We need the covering of the drone's tailplane, above and below. Every gram here costs nearly three grams of ballast in the nose.

Measured from the elevators' hinge line and the aircraft's middle:
- The leading edge is 180 mm ahead at the middle and sweeps back 8°. The trailing edge is 48 mm behind. The tips are 452 mm out, rounded over the last 48 mm.
- The section is symmetrical, 11 mm above and below the chord plane at the middle.
- Inside are a 6 mm spar centred 94 mm ahead, a 6 mm rear spar centred 5 mm ahead, ribs 40, 160, 280 and 402 mm out on each side, and a leading edge strip. All are bonded to the covering.
- Two elevators, each 369 mm long, start 29 mm from the middle. A wire across the middle joins them.
- Air load: 70 N up or down on the whole tailplane.

Sun, and -30 to +40 °C.

Because the section is symmetrical, one shape can be both top and bottom. I keep it free of any one-sided hole, so a single tool makes both skins.

Weight sets the thickness: 0.45 mm ASA sheet, vacuum-formed and painted. The spars carry the 70 N; the skin only has to span from rib to rib, at most 122 mm. It is formed over a male tool, so its inner face, which is glued to the frame, is the accurate one.

Each skin runs from tip to tip in one piece. A seam in the middle would lie where bending is greatest.

The router then cuts one bay, 800 mm wide, for both elevators and the wire between them, with 2 mm of play at the outer ends. The bay's front edge lies 1.8 mm ahead of the hinge line. Its inside corners have a radius of 2 mm against cracking, and the tips' rear corners one of 10 mm. What remains behind the hinge line is the two tips.

The part in FreeCAD (millimetres):

```python
"""Tailplane skin."""

import math
import FreeCAD as App
import Part
from FreeCAD import Vector

PARTING = 0.08
RIGHT, LEFT = -1, 1


class Foil:
    def __init__(self, nose, lead, tail, trail, span, tip, setback, wall, above, below, plus):
        self.nose, self.lead = nose, lead
        self.tail, self.trail = tail, trail
        self.span, self.tip, self.setback = span, tip, setback
        self.wall = wall
        self.above, self.below, self.plus = above, below, plus


INCIDENCE = 2
TAIL_WALL = 0.45
TAIL = Foil(180, 8, -48, 0, 452, 48, 85, TAIL_WALL, 0.048, 0.048, 0)
TIP_CORNER = 15
TRIM_R = 2  # inside corners of routed edges
CONTROL_CHORD = 48
CONTROL_GAP = 1.8
END_GAP = 2
ELEVATOR_FROM, ELEVATOR_LENGTH = 29, 369


def tan(degrees):
    return math.tan(math.radians(degrees))


def spread(first, last, count):
    return [first + (last - first) * k / count for k in range(count + 1)]


def curve(points):
    spline = Part.BSplineCurve()
    spline.interpolate(Points=points, Parameters=[float(k) for k in range(len(points))])
    return spline.toShape()


def closed(*runs):
    """A wire through runs of points: each run a smooth curve, with straight lines from one to the next."""
    edges = []
    for run, after in zip(runs, runs[1:] + runs[:1]):
        if len(run) > 1:
            edges.append(curve(run))
        if (run[-1] - after[0]).Length > 1e-6:
            edges.append(Part.LineSegment(run[-1], after[0]).toShape())
    return Part.Wire(edges)


def plan(foil, y):
    """Nose, tail and the share of full thickness at y."""
    out = max(y - foil.span + foil.tip, 0) / foil.tip
    nose = foil.nose - y * tan(foil.lead) - foil.setback * (1 - math.sqrt(1 - (0.96 * out) ** 2))
    return nose, foil.tail + y * tan(foil.trail), 1 - 0.99 * out ** 5


def foil_height(foil, s, y, side):
    """Distance of the skin's inside from the chord plane, a share s of the chord behind the nose. A side with no share of its own would be flat; the tailplane has none."""
    nose, tail, full = plan(foil, y)
    s = min(max(s, 0), 1)
    blunt = math.sqrt(1 - max(1 - 5 * s, 0) ** 2)
    share = foil.above if side > 0 else foil.below
    if share is None:
        return (tan(INCIDENCE) * (nose - tail) * (1 - s) * full) * blunt + PARTING
    naca = 2.969 * math.sqrt(s) - 1.26 * s - 3.516 * s ** 2 + 2.843 * s ** 3 - 1.036 * s ** 4
    return (share * (nose - tail) + foil.plus) * naca * full + PARTING


def foil_points(foil, y, side, out=0.0):
    """One side of the section at y from nose to tail, so far outside the skin's inside."""
    def at(t, y):
        nose, tail, _ = plan(foil, y)
        return Vector(nose - t * t * (nose - tail), y, foil_height(foil, t * t, y, side))
    points = []
    for t in spread(0, 1, 20):
        normal = (at(t, y) - at(t, y - 0.01)).cross(at(min(t + 1e-4, 1), y) - at(max(t - 1e-4, 0), y))
        normal.normalize()
        way = Vector(normal.x if t < 1 else 0, 0, normal.z if t > 0 else 0)
        p = at(t, y) + way * (out / way.dot(normal))
        points.append(Vector(p.x, y, side * p.z))
    return points


def foil_stations(foil, root):
    """The spans of the straight part, and of the tip."""
    straight = foil.span - foil.tip
    return [root, straight], [straight + foil.tip * math.sin(math.radians(a)) / math.sin(math.radians(70)) for a in spread(0, 70, 12)]


def foil_section(foil, y, side, way=1):
    outer, inner = ([Vector(p.x, way * p.y, p.z) for p in foil_points(foil, y, side, out)] for out in (foil.wall, 0))
    return closed(outer, inner[::-1])


def foil_skin(foil, side, root=0, way=1):
    return [Part.makeLoft([foil_section(foil, y, side, way) for y in spans], True, False, False, 8)
            for spans in foil_stations(foil, root)]


def edge_trim(foil, first, corner=TIP_CORNER):
    """What is routed off along the trailing edge and the tip."""
    end = foil.span - 0.3
    tail = lambda y: Vector(plan(foil, y)[1] + 0.3, y, -200)
    outline = [tail(first - 20), Vector(foil.nose + 60, first - 20, -200), Vector(foil.nose + 60, end, -200), tail(end)]
    keep = Part.Face(Part.makePolygon(outline + outline[:1])).extrude(Vector(0, 0, 400))
    middle = tail(end) + Vector(0, 0, 200)
    keep = keep.makeFillet(corner, [e for e in keep.Edges if (e.CenterOfMass - middle).Length < 1e-3])
    trim = Part.makeBox(plan(foil, end)[0] + 60 - foil.tail, foil.span - first + 35, 400,
                        Vector(foil.tail - 30, first - 15, -200))
    return trim.cut(keep)


def tail_trim():
    edge = edge_trim(TAIL, 20, 10)
    length = CONTROL_CHORD + 20
    half = ELEVATOR_FROM + ELEVATOR_LENGTH + END_GAP
    elevator = Part.makeBox(length, 2 * half, 400, Vector(CONTROL_GAP - length, -half, -200))
    elevator = elevator.makeFillet(TRIM_R, [e for e in elevator.Edges if abs(e.CenterOfMass.z) < 1e-3])
    return [edge, edge.mirror(Vector(0, 0, 0), Vector(0, 1, 0)), elevator]


lofts = foil_skin(TAIL, 1, way=LEFT) + foil_skin(TAIL, 1, way=RIGHT)
trim = tail_trim()

skin = lofts[0].multiFuse(lofts[1:])
skin = skin.cut(trim)

result = skin
Part.show(result)
```
